The seal between a vacuum oven's steel mouth and the flat glass in its door.
- Rim: 3 thick, 419 × 356 inside with corners of radius 38, standing 8 proud of the front sheet. In service it may warp by 0.8.
- Twelve screw heads, 7.6 across and 2.2 high, lie on the front sheet 16 outside the rim's inner face, and should be covered.
- Glass: flat, 480 × 440. The door's springs press it on with 108 N, which must close the seal all round so that pumping can start. Vacuum then adds 0.101 × 419 × 356 = 15 kN, and the glass should come to rest 14 from the front sheet.
- Pans 406 wide pass through.
- Below 100 Pa, solvent vapours, up to 200 °C, no grease.
- Users pull it off by hand to clean it.
- 300 a year, plus spares.

108 N must close a seal over 1.5 m round, and 15 kN must not crush it. One shape can't do both, so the face has a soft lip and two firm ridges.

The lip, just over 1 mm thick, stands 2 above the ridges. About 30 N should fold it down, to be tested, and 2 mm covers the rim's warp of 0.8. It points outward over a gap, so outside air gets beneath and presses it on the glass. The ridges are 15 high and give by 1 under vacuum, which sets the glass at 14. One stands over the steel rim.

Behind, a groove 2.4 wide grips the 3 mm rim without glue, so the gasket pulls off. A recess 9 wide and 3 deep clears the screw heads. The inner leg takes 2 a side, which leaves 415 for the 406 mm pans.

Silicone bears 200 °C. I mould the ring whole, as a joint could leak. The mould parts at the back, away from the ridges, and four slides form the gap under the lip.

The model, in CadQuery:

```python
"""Gasket. Moulded whole. Its groove grips the rim, and its skirt hides the mouth screws. Two ridges bear the glass under vacuum;
the third is a thin lip, which the door's springs fold down and the air then presses on the glass."""

import cadquery as cq

CHAMBER_W = 419
CHAMBER_H = 356
CHAMBER_R = 38
WALL, RIM = 3, 8
GASKET_W = 22
GASKET_H = 15
GASKET_LEG = 2
GASKET_LIP = 2  # so far the lip stands proud of the ridges; 30 N fold it down all round
GASKET_GRIP = 0.3  # each side of its groove is pressed back so far by the rim
MOUTH_LINE = 13


# The chamber's outline, from the middle of its right side
mouth = (
    cq.Workplane("XY")
    .moveTo(CHAMBER_W / 2, 0)
    .vLine(CHAMBER_H / 2 - CHAMBER_R)
    .tangentArcPoint((-CHAMBER_R, CHAMBER_R))
    .hLine(2 * CHAMBER_R - CHAMBER_W)
    .tangentArcPoint((-CHAMBER_R, -CHAMBER_R))
    .vLine(2 * CHAMBER_R - CHAMBER_H)
    .tangentArcPoint((CHAMBER_R, -CHAMBER_R))
    .hLine(CHAMBER_W - 2 * CHAMBER_R)
    .tangentArcPoint((CHAMBER_R, CHAMBER_R))
    .close()
)

w, h, leg, screw, grip, tip = GASKET_W, GASKET_H, -GASKET_LEG, WALL + MOUTH_LINE, GASKET_GRIP, GASKET_H + GASKET_LIP
lip = [(w, h - 3.5), (15, h - 3.5), (w, tip - 1), (w - 0.5, tip), (14, h - 2.5)]
ridges = [(12, h), (9, h), (7, h - 2.5), (5, h), (0.5, h), (leg, h - 3)]
back = [(leg, 1), (grip, 1), (grip, RIM), (WALL - grip, RIM), (WALL - grip, 0), (screw - 4.5, 0), (screw - 4.5, 3), (screw + 4.5, 3), (screw + 4.5, 0), (w, 0)]
section = cq.Sketch().polygon([*back, *lip, *ridges, back[0]])
for corners, r in (([lip[0], lip[-1], *ridges], 1.5), ([lip[1]], 0.5)):
    for x, y in corners:
        section = section.reset().vertices(cq.selectors.NearestToPointSelector((x, y, 0))).fillet(r)
section = section.reset()

result = (
    cq.Workplane("XZ", origin=(CHAMBER_W / 2, 0, 0))
    .placeSketch(section)
    .sweep(mouth, transition="transformed")
)
```
